One half of the swivelling head of a boat's downrigger, holding pulley and depth counter. Datum: pulley axis, seam at z = 0, this half on +z, y towards the pivot; mm.
- Right half: same outline, 50 across, with a neck 27 wide (x −16 to 11) up to y = 40. Its forks reach 3 past the seam inside the neck.
- Pivot bar: 6 across, along x at y = 31, on the seam, already fixed at both ends.
- Two 2.9 tapping screws at (−25.3, 3.5) and (23.5, −14.5) reach z = 7; round each the right half has a socket 5.2 across, 1.4 deep.
- Axle: 6 across, 55 N.
- A planet gear (23 teeth, module 0.5, shift −0.25, centre radius 11.5, z 4.6–7.5) must roll round 24 fixed teeth.
- Dial outside: 30 across, from z = 10, needing a fixed mark; its retaining ring starts at z = 11.5.
- Cable openings cross the seam by up to 1.6.

Salt water. 12,000 a year.

The pivot bar can't be threaded in from an end, so the head closes round it and this half has a half-round notch for the bar, opening at the seam. The cable's openings are split the same way, and everything on the inside draws straight out of a two-part mould.

It is a PA6-GF30 shell with 1.8 mm walls, 1.3 mm on the neck's outer face. The 24 fixed teeth are moulded on its floor, from z = 5.1 up to the floor at 7.7, so they can't shift on the axle's axis. The 6.15 mm axle bore runs through them and on through a boss to z = 10.8, short of the dial's ring. That gives 5.7 mm of bearing, and 55 N on it is only 1.6 MPa.

Spigots 5 mm across and 1.2 mm high enter the other half's sockets and line up the bearings. The screws cut their own thread in 2.4 mm holes through them. A raised pointer stands 1 mm outside the dial's edge.

The part in FreeCAD (millimetres):

```python
"""Left side plate."""

from math import acos, cos, degrees, pi, radians, sin, tan
import FreeCAD as App
import Part
from FreeCAD import Vector

DRAFT = 0.6
PLAY = 0.2  # running and slip fits of moulded pieces
PIN_D = 6
CABLE_D = 0.8
RISE = 24
BAR_D = 6
NECK_L = 27
HEAD_R, HEAD_HALF, HEAD_WALL, NECK_HALF = 25, 9.5, 1.8, 9
PIVOT_Y, NECK_X, NECK_TOP = 31, 11, 40
EARS, EAR_R = [(-25.3, 3.5), (23.5, -14.5)], 4
PILOT_D = 2.4
SPIGOT_EAR_D = 5
SPIGOT_EAR_H = 1.2
CHIN = [(-23.5, 0), (-21.5, -26.5), (-14.5, -26), (24.2, -18.4), (0, 0)]
LIP, LIP_R = (-19.3, -26), 2.5
HOOD = [(3, 31), (3, 10.5), (17, 10.5), (15, 23.5)]  # its sides run on into the neck and the round head
MOUTH = (17, 22.4, -3.8, 1.6, 1.2)
SLOT_X, SLOT_L, SLOT_W, TRAIL = -13.8, 13, 6.6, 57  # the cable hangs plumb or trails so many degrees aft
SLOT_Z, SLOT_DRAFT = -2.3, 3  # off the seam, where the cable leaves the pulley's groove as the head leans under its pull
POINTER_ANGLE, POINTER_R, POINTER_L, POINTER_H = 49, 16, 6, 1.2
ROOM_HALF = HEAD_HALF - HEAD_WALL
PULLEY_D = 36.7
PULLEY_Z = -1.8
BOSS_D = 9
DIAL_BOSS_Z = 10.8
JOURNAL_PLAY = 0.15
MODULE, SHIFT, PRESSURE, DEDENDUM, BACKLASH = 0.5, 0.25, 20, 1.4, 0.06
FIXED_TEETH = 24
GEAR_Z = 4.6
GEAR_GAP = 0.5
EYE = (-16.5, -26.7, PULLEY_Z)


def lean(height, angle=DRAFT):
    return height * tan(radians(angle))


def polar(r, angle):
    return r * cos(radians(angle)), r * sin(radians(angle))


def cone(r, z0, z1, at=(0, 0), draft=DRAFT):
    """A round boss or hole of radius r at z0; draft narrows it towards z1."""
    height = z1 - z0
    return Part.makeCone(r, r - lean(height, draft), height, Vector(*at, z0))


def rectangle(x0, x1, y0, y1):
    return [(x0, y0), (x1, y0), (x1, y1), (x0, y1)]


def draw_in(points, distance):
    """Corners of a convex, counterclockwise polygon whose sides move in by distance."""
    points = [Vector(*p) for p in points]
    corners = []
    for i, corner in enumerate(points):
        a = (corner - points[i - 1]).normalize()
        b = (points (i + 1) if False else points[(i + 1) % len(points)]) - corner
        b.normalize()
        corners.append(corner + (b - a) * (distance / a.cross(b).z))
    return corners


def block(points, height, inset=0, draft=DRAFT):
    """A drafted block on z = 0, its outline drawn in by inset."""
    bottom = draw_in(points, inset)
    top = [p + Vector(0, 0, height) for p in draw_in(points, inset + lean(height, draft))]
    sides = [[bottom[i - 1], bottom[i], top[i], top[i - 1]] for i in range(len(points))]
    faces = [Part.Face(Part.makePolygon([*loop, loop[0]])) for loop in [bottom, top, *sides]]
    return Part.Solid(Part.Shell(faces))


def gear(teeth, shift):
    """Outline of involute teeth, the first on +x."""
    pitch, pressure = MODULE * teeth / 2, radians(PRESSURE)
    base, root, tip = pitch * cos(pressure), pitch + MODULE * (shift - DEDENDUM), pitch + MODULE * (shift + 1)
    middle = (2 * base + tip) / 3

    def involute(a):
        return tan(a) - a

    def half(r):
        return degrees(
            (pi / 2 + 2 * shift * tan(pressure) - BACKLASH / MODULE) / teeth
            + involute(pressure)
            - involute(acos(min(base / r, 1)))
        )

    def point(k, r, side):
        return Vector(*polar(r, 360 * (k % teeth) / teeth + side * half(r)), ROOM_HALF)

    profile = []
    for k in range(teeth):
        profile += [
            Part.LineSegment(point(k, root, -1), point(k, base, -1)),
            Part.Arc(point(k, base, -1), point(k, middle, -1), point(k, tip, -1)),
            Part.LineSegment(point(k, tip, -1), point(k, tip, 1)),
            Part.Arc(point(k, tip, 1), point(k, middle, 1), point(k, base, 1)),
            Part.LineSegment(point(k, base, 1), point(k, root, 1)),
            Part.LineSegment(point(k, root, 1), point(k + 1, root, -1)),
        ]
    return Part.Wire([curve.toShape() for curve in profile])


def head(height, inset=0):
    """The drafted head without ears and lip, its outline drawn in by inset."""
    # The line of the chin cuts the round head
    above_chin = block([(-30, -26), *CHIN[2:4], (50, 0), (50, 50), (-30, 50)], height, inset)
    neck = block(rectangle(NECK_X - NECK_L, NECK_X, 0, NECK_TOP), height, inset)
    return (
        cone(HEAD_R - inset, 0, height)
        .common(above_chin)
        .fuse(neck)
        .fuse(block(HOOD, height, inset))
        .fuse(block(CHIN, height, inset))
        .removeSplitter()
    )


# Shell of the head; the seam is at z = 0
plate = head(HEAD_HALF).fuse(cone(LIP_R, 0, HEAD_HALF, LIP))
for ear in EARS:
    plate = plate.fuse(cone(EAR_R, 0, HEAD_HALF, ear))

neck_step = Part.makeBox(
    2 * HEAD_R, NECK_TOP - HEAD_R / 2, HEAD_HALF - NECK_HALF, Vector(-HEAD_R, HEAD_R / 2, NECK_HALF)
).cut(Part.makeCylinder(HEAD_R - 0.3, HEAD_HALF - NECK_HALF, Vector(0, 0, NECK_HALF)))
plate = plate.cut(neck_step)

room = head(ROOM_HALF, HEAD_WALL)
for ear in EARS:
    room = room.cut(cone(EAR_R - 0.2, 0, ROOM_HALF, ear, -DRAFT))
plate = plate.cut(room)

# Seats of the pivot bar, the cable's mouth and its slot: all are split on the seam
bar = Part.makeCylinder(
    BAR_D / 2 + PLAY, NECK_L + 2, Vector(NECK_X - NECK_L - 1, PIVOT_Y, 0), Vector(1, 0, 0)
)
y0, y1, z0, z1, mouth_r = MOUTH
mouth = Part.makeBox(HEAD_R - 2 - (NECK_X - 4), y1 - y0, z1 - z0, Vector(NECK_X - 4, y0, z0))
mouth = mouth.makeFillet(
    mouth_r, [edge for edge in mouth.Edges if abs(edge.tangentAt(edge.FirstParameter).x) > 0.9]
)
slot_top = SLOT_Z + SLOT_W / 2
slot_y = EYE[1] + 0.5
plumb_slot = block(
    rectangle(SLOT_X - SLOT_L / 2, SLOT_X + SLOT_L / 2, slot_y - 4.5, slot_y + 4.5),
    slot_top,
    draft=SLOT_DRAFT,
)
x0, x1, y0, y1 = -PULLEY_D / 2 - CABLE_D, 4, -1.5 * HEAD_R, -HEAD_R / 4
trail_slot = block(rectangle(x0, x1, y0, y1), slot_top, draft=SLOT_DRAFT).rotated(
    Vector(0, 0, 0), Vector(0, 0, 1), RISE - TRAIL
)
plate = plate.cut(bar).cut(mouth).cut(plumb_slot).cut(trail_slot)

tip, base = POINTER_R, POINTER_R + POINTER_L
corners = [(tip, 0), (base, -POINTER_L / 2), (base, POINTER_L / 2), (tip, 0)]
pointer = (
    Part.Face(Part.makePolygon([Vector(x, y, HEAD_HALF) for x, y in corners]))
    .extrude(Vector(0, 0, POINTER_H))
    .rotated(Vector(0, 0, 0), Vector(0, 0, 1), POINTER_ANGLE)
)
plate = plate.fuse(pointer)

# Fixed gear, bearing of the axle, screw holes
plate = plate.fuse(
    Part.Face(gear(FIXED_TEETH, -SHIFT)).extrude(Vector(0, 0, GEAR_Z + GEAR_GAP - ROOM_HALF))
)
plate = plate.fuse(cone(BOSS_D / 2, HEAD_HALF, DIAL_BOSS_Z, draft=2))
plate = plate.cut(
    Part.makeCylinder((PIN_D + JOURNAL_PLAY) / 2, DIAL_BOSS_Z - GEAR_Z, Vector(0, 0, GEAR_Z))
)
for ear in EARS:
    plate = plate.fuse(Part.makeCylinder(SPIGOT_EAR_D / 2, SPIGOT_EAR_H, Vector(*ear, -SPIGOT_EAR_H)))
    plate = plate.cut(cone(PILOT_D / 2, -SPIGOT_EAR_H, ROOM_HALF, ear))

result = plate.removeSplitter()
Part.show(result)
```
